Hire drones get set down on gravel and packed in a hurry, so the camera needs a guard around its lens that can also take a 5 g filter. It sits on a flat round face, Ø28.6, with an opening of Ø18.1 through a 1.6 mm wall. From that face, the Ø10 lens barrel stands 0.7 mm forward and its glass 2.2 mm; a wider shoulder of the camera lies 1.7 mm behind. The lens sees 42° to each side of its axis at the picture's corners. The camera tilts about an axis 11.5 mm behind the face, and when the drone touches down level the ground is 22.8 mm below that axis. We make 5,000 drones a year, one guard each.

Everything here is round and concentric, so I turn it from 6061 bar and anodise it, which gives a hard surface where gravel and filters rub.

The ring is Ø28.4 and 4 mm deep, so its rim stands 1.8 mm ahead of the glass. That keeps flat things off, but through an open Ø15.5 hole a round stone less than 75 mm across would still reach the glass. So a clear window closes the ring: a disc of hardened glass, Ø22.4 and 0.7 mm thick, coated against reflections on both faces. On 0.1 mm double-sided tape it lies 0.9 mm ahead of the lens's glass and 0.2 mm behind the rim. It goes in last, over a clean lens. Stones now scratch the window instead, and the tape lets it be replaced. It is a piece of its own, of 0.7 g, which I ask the lead engineer to add to the parts list, one for each guard. Going deeper would cost ground clearance: the front edge already swings at 20.5 mm from the tilt axis, leaving 2.3 mm. A filter can use that up: with a 1 mm wall and its front 1.5 mm ahead of the rim, it swings at 22.8 mm and touches the ground. With a filter on, the camera must therefore be level for take-off and landing, which leaves 7.6 mm under such a filter.

A Ø18 spigot, 1.5 mm long, centres it in the opening and stops 0.2 mm short of the camera's shoulder. It is a loose fit, so the ring is glued to the flat face; otherwise it would come off with the filter. The bore clears the lens barrel at Ø10.2, then opens as a cone to Ø15.5. The cone stands 57° from the axis, well outside the 42° that the lens sees. The rim has a 1 mm step inside, Ø22.8 at its floor, where the window sits. A filter pushes onto the outside; there is no thread.

Front and bore are cut in one chucking, so they share an axis; the spigot follows after parting off.

The part in FreeCAD (millimetres):

```python
"""Lens ring."""

import FreeCAD as App
import Part
from FreeCAD import Vector

RING_D, RING_L, RING_SPIGOT_D, RING_SPIGOT_L, RING_EYE_D, LENS_D = 28.4, 4, 18, 1.5, 15.5, 10
RING_PROFILE = [(LENS_D / 2 + 0.1, -RING_SPIGOT_L), (RING_SPIGOT_D / 2 - 0.3, -RING_SPIGOT_L), (RING_SPIGOT_D / 2, 0.3 - RING_SPIGOT_L), (RING_SPIGOT_D / 2, 0), (RING_D / 2, 0),
                (RING_D / 2, RING_L - 0.8), (RING_D / 2 - 0.8, RING_L), (12.1, RING_L), (11.4, RING_L - 1), (RING_EYE_D / 2, RING_L - 1), (RING_EYE_D / 2, RING_L - 1.5),  # the step seats a window of 22.4 x 0.7
                (LENS_D / 2 + 0.1, 0.8)]

points = [Vector(x, 0, z) for x, z in RING_PROFILE]
profile = Part.Face(Part.makePolygon(points + points[:1]))

result = profile.revolve(Vector(0, 0, 0), Vector(0, 0, 1), 360)
Part.show(result)
```
